A trolley's rear walkway is a 2 mm aluminium deck over a strip 360 mm wide, and it needs support along its length. The support spans two cross tubes, 40 mm high, with 715 mm between their facing sides; its top lies flush with theirs. Its centre line runs 20 mm from the edge of a cable port in the deck, which must stay clear. A 100 kg person may step anywhere on it, in a humid glasshouse that is washed down. Twenty are needed a year.

A step at mid-span is the whole load case. With hinged ends, 1,000 N × 715/4 gives 179 N·m. A 304 box tube of 25 × 25 × 1.5 has a section modulus of about 970 mm³, so it sees 184 MPa and sags 3.2 mm. That is close to the yield of 304, about 210 MPa, but the welded ends take part of the moment.

The 25 mm width leaves 7.5 mm to the cable port. A 40 mm tube would reach its edge.

The piece is sawn square to 715 mm and has no holes, since the deck's screws go into the cross tubes. Stainless tube needs no coating after welding.

The part in FreeCAD (millimetres):

```python
"""Rear joist."""

import FreeCAD as App
import Part
from FreeCAD import Vector

TUBE = (40, 2, 4)
LIGHT_TUBE = (25, 1.5, 3)
BAR = TUBE[0]
FRAME_X = (-920, 970)
REAR_X = FRAME_X[0] + BAR / 2
BAY_X = -145


def rounded_bar(side, radius, start, end):
    bar = Part.makeBox(end - start, side, side, Vector(start, -side / 2, -side / 2))
    long_edges = [e for e in bar.Edges if e.BoundBox.XLength > 1]
    return bar.makeFillet(radius, long_edges)


def plain_tube(stock, start, end):
    side, wall, radius = stock
    outer = rounded_bar(side, radius, start, end)
    inner = rounded_bar(side - 2 * wall, radius - wall, start, end)
    return outer.cut(inner)


start = REAR_X
end = BAY_X

result = plain_tube(LIGHT_TUBE, start + BAR / 2, end - BAR / 2)
Part.show(result)
```
